- Links the two servos of a robot's neck: it turns with the lower one and holds the upper one. One per robot, 30 robots a year.
- Datum: the neck's centre, where the upright pan axis meets the level tilt axis.
- Pan servo: its output faces up, 44 mm below the centre. It is 36 mm across, with four M3 threads on a 26 mm circle at 45°. Two 3 mm cables come up through its 12 mm bore.
- Tilt servo: a round case 52 mm across whose rear face stands 23 mm to one side of the centre, with four M3 threads on a 40 mm circle at 45°.
- Room: all of it turns inside a sleeve of 55 mm radius.
- Load: 150 N sideways, along the tilt axis, on the head, as high as 195 mm above the centre.

The faces stand at right angles and close together, so an L bent from one sheet joins them with the fewest parts. It is laser cut from 5052-H32, bent once with an inside radius of 9 mm, and drilled after bending so that both hole circles lie true.

The push bends the foot most, across the two screw holes nearest the upright. There the 44 mm wide foot keeps 37 mm. Its lever is 195 + 41 = 236 mm, so the moment is 35 N m. At 6 mm thick the section is 37.2 × 36 / 6 = 223 mm³ and the stress 159 MPa, under a yield of about 190. With 5 mm it would be 228.

A 16 mm hole in the foot lets the cables pass and clears the servo's bore all round. The outer corners are cut off by 4 mm. The farthest corner turns at a radius of about 36 mm, well inside the sleeve.

The model, in CadQuery:

```python
"""Neck yoke."""

import cadquery as cq

SPINE_TOP = 602
NECK_PLATE = 8
CABLE_WAY = 16
NECK_Z = 705  # where pan meets tilt
SERVO_R, SERVO_LENGTH, SERVO_HORN_R, SERVO_HORN = 26, 47, 18, 4
SERVO_HORN_BOLT_R, SERVO_BOLT_R = 13, 20
SHEET, SHEET_BEND, YOKE_X = 6, 9, -23  # thickness, sized for a push of 150 N on the head; inside radius of the bend; x of the upright's inner face
YOKE_Z = SPINE_TOP + NECK_PLATE + SERVO_LENGTH + SERVO_HORN
CLEAR = {3: 3.4}

x, z, r = YOKE_X + SHEET_BEND, YOKE_Z + SHEET + SHEET_BEND, SERVO_R - 4
foot_end, top = SERVO_HORN_R + 2, NECK_Z + r

# Foot and upright, each from the bend outward.
yoke = (
    cq.Workplane("XZ")
    .moveTo(foot_end, YOKE_Z)
    .lineTo(x, YOKE_Z)
    .tangentArcPoint((YOKE_X - SHEET, z), relative=False)
    .lineTo(YOKE_X - SHEET, top)
    .lineTo(YOKE_X, top)
    .lineTo(YOKE_X, z)
    .tangentArcPoint((x, YOKE_Z + SHEET), relative=False)
    .lineTo(foot_end, YOKE_Z + SHEET)
    .close()
    .extrude(r, both=True)
    .edges("|Z and >X")
    .chamfer(4)
    .edges("|X and >Z")
    .chamfer(4)
)

# Drilled after bending.
result = (
    yoke.faces("<Z")
    .workplane(origin=(0, 0, YOKE_Z))
    .hole(CABLE_WAY)
    .faces("<Z")
    .workplane(origin=(0, 0, YOKE_Z))
    .polarArray(SERVO_HORN_BOLT_R, 45, 360, 4)
    .hole(CLEAR[3])
    .faces("<X")
    .workplane(origin=(YOKE_X - SHEET, 0, NECK_Z))
    .polarArray(SERVO_BOLT_R, 45, 360, 4)
    .hole(CLEAR[3])
)
```
